Holds the lamp and the sensor board of an optical encoder on either side of a turning disc. Heights are from the register's floor, angles from the top.

- Register: 32.0 mm across, 1.1 deep. At radius 13.8: M2 threads at 60, 180 and 300°, and a 2 × 2 mm locating hole at 240°. Inside 29.5 mm the shield is open to 5.9 mm below the floor, but for a 5 mm boss round each of these holes.
- Disc: 22 mm across, from 4.6 to 5.6.
- Hub: 10 mm across, 13 mm from 3.8 up. Its set screw, at 2.5, is reached from the top.
- Lamp: 4.7 mm can, at radius 9 and 120°. Two legs, 2.54 apart, run under the carrier and rise at radius 13.
- Board: 1 mm thick, front face at 7.2. Two 1.55 mm holes at radius 13.8 (30 and 210°) locate it; the M2 screws pass through it.
- 5000 rpm; lamp and sensor must stay aligned when warm.
- 30,000 a year.

Lamp and sensor keep their alignment only if one stiff piece locates both. That suits a PPS-GF40 moulding, which creeps little and holds its size when warm.

A 1.4 mm plate, 31.95 mm across, lies in the register with 0.05 mm of play, and a 1.9 mm peg clocks it. Three posts, 4.1 mm thick at the foot, set the board at 7.2 mm and let the screws through. They clear the disc by 0.75 mm. Two thinner posts end in 1.5 mm dowels that locate the board. All posts keep away from 0°, so the set screw stays within reach.

The lamp sits in a tube with a 4.85 mm bore. At 3.4 mm high it stays 0.4 mm under the hub's flange. A slot 4.2 × 1.2 mm lets the legs up, and an 11 mm hole clears the hub.

The rim has a flat 0.7 mm inside the register. The gate goes there, so its vestige can't push the carrier off centre.

CAD program (build123d, mm):

```python
"""Encoder carrier."""

import math
from build123d import *

EDGE = 0.3
PLASTIC_DRAFT = 0.5
M2_CLEAR = 2.2
CARRIER_AT = 65.4
CARRIER_D = 32
CARRIER_PLAY = 0.05
CARRIER_GATE_FACE = CARRIER_D / 2 - 0.7  # a flat on the rim keeps the gate's vestige, 0.5 at most, off the shield's register
CARRIER_T = 1.4
CARRIER_HOLE = 11
CARRIER_POST_D = 4.1
CARRIER_PEG = (1.9, 1.5)  # clocks the carrier in the shield: across, long
CARRIER_PEG_ANGLE = 240
DOWEL = (1.5, 1.4)  # two on the carrier locate the board: across, long
DOWEL_POST_D = 2.4
DOWEL_ANGLES = (30, 210)
ENCODER_SCREW_CIRCLE = 13.8
ENCODER_SCREW_ANGLES = (60, 180, 300)
TRACK_R = 9
OPTICS_ANGLE = 120
LAMP_SEAT_D = 4.85
LAMP_TUBE = (6.6, 3.4)
LAMP_LEG_OUT = 13
LEG_SLOT = (4.2, 1.2)
DISC = (22, 7, 1)  # outside, bore, thickness
DISC_AT = 70
OPTICAL_GAP = 0.6  # the parts' tolerances take 0.2 of it, the front bearing's play under thrust 0.1, a cold start 0.03
MASK = (3.6, 3.6, 0.25)
SENSOR = (5.2, 5.2, 0.75)
MASK_AT = DISC_AT + DISC[2] + OPTICAL_GAP
ENCODER_BOARD_AT = MASK_AT + MASK[2] + SENSOR[2]
UP = (Align.CENTER, Align.CENTER, Align.MIN)


def polar(radius, angle, z=0):
    return (radius * math.cos(math.radians(angle)), radius * math.sin(math.radians(angle)), z)


def slope(angle):
    return math.tan(math.radians(angle))


DOWELS = [polar(ENCODER_SCREW_CIRCLE, a) for a in DOWEL_ANGLES]


def peg(d, length):
    """A moulded locating pin on z = 0, with a lead-in."""
    with BuildPart() as pin:
        Cylinder(d / 2, length, align=UP)
        chamfer(pin.edges().sort_by(Axis.Z)[-1], EDGE)
    return pin.part


post_h, lean = ENCODER_BOARD_AT - CARRIER_AT, slope(PLASTIC_DRAFT)
with BuildPart() as carrier:
    with BuildSketch():
        Circle((CARRIER_D - CARRIER_PLAY) / 2)
        Circle(CARRIER_HOLE / 2, mode=Mode.SUBTRACT)
        with Locations((CARRIER_GATE_FACE, 0)):
            Rectangle(CARRIER_D, CARRIER_D, align=(Align.MIN, Align.CENTER), mode=Mode.SUBTRACT)
        with Locations(polar(LAMP_LEG_OUT, OPTICS_ANGLE)):
            SlotOverall(*LEG_SLOT, rotation=OPTICS_ANGLE + 90, mode=Mode.SUBTRACT)
    extrude(amount=CARRIER_T)
    with Locations(*[polar(ENCODER_SCREW_CIRCLE, a, CARRIER_T) for a in ENCODER_SCREW_ANGLES]):
        Cone(CARRIER_POST_D / 2, CARRIER_POST_D / 2 - (post_h - CARRIER_T) * lean, post_h - CARRIER_T, align=UP)
    with Locations(*[polar(ENCODER_SCREW_CIRCLE, a) for a in ENCODER_SCREW_ANGLES]):
        Cone(M2_CLEAR / 2 + post_h * lean, M2_CLEAR / 2, post_h, align=UP, mode=Mode.SUBTRACT)
    with Locations(*DOWELS):
        Cone(DOWEL_POST_D / 2 + post_h * lean, DOWEL_POST_D / 2, post_h, align=UP)
        with Locations((0, 0, post_h)):
            add(peg(*DOWEL))
    with Locations(Location(polar(ENCODER_SCREW_CIRCLE, CARRIER_PEG_ANGLE), (180, 0, 0))):
        add(peg(*CARRIER_PEG))
    with Locations(polar(TRACK_R, OPTICS_ANGLE)):
        Cone(LAMP_TUBE[0] / 2 + LAMP_TUBE[1] * lean, LAMP_TUBE[0] / 2, LAMP_TUBE[1], align=UP)
        Cone(LAMP_SEAT_D / 2 + LAMP_TUBE[1] * lean, LAMP_SEAT_D / 2, LAMP_TUBE[1], align=UP, mode=Mode.SUBTRACT)

result = carrier.part
```
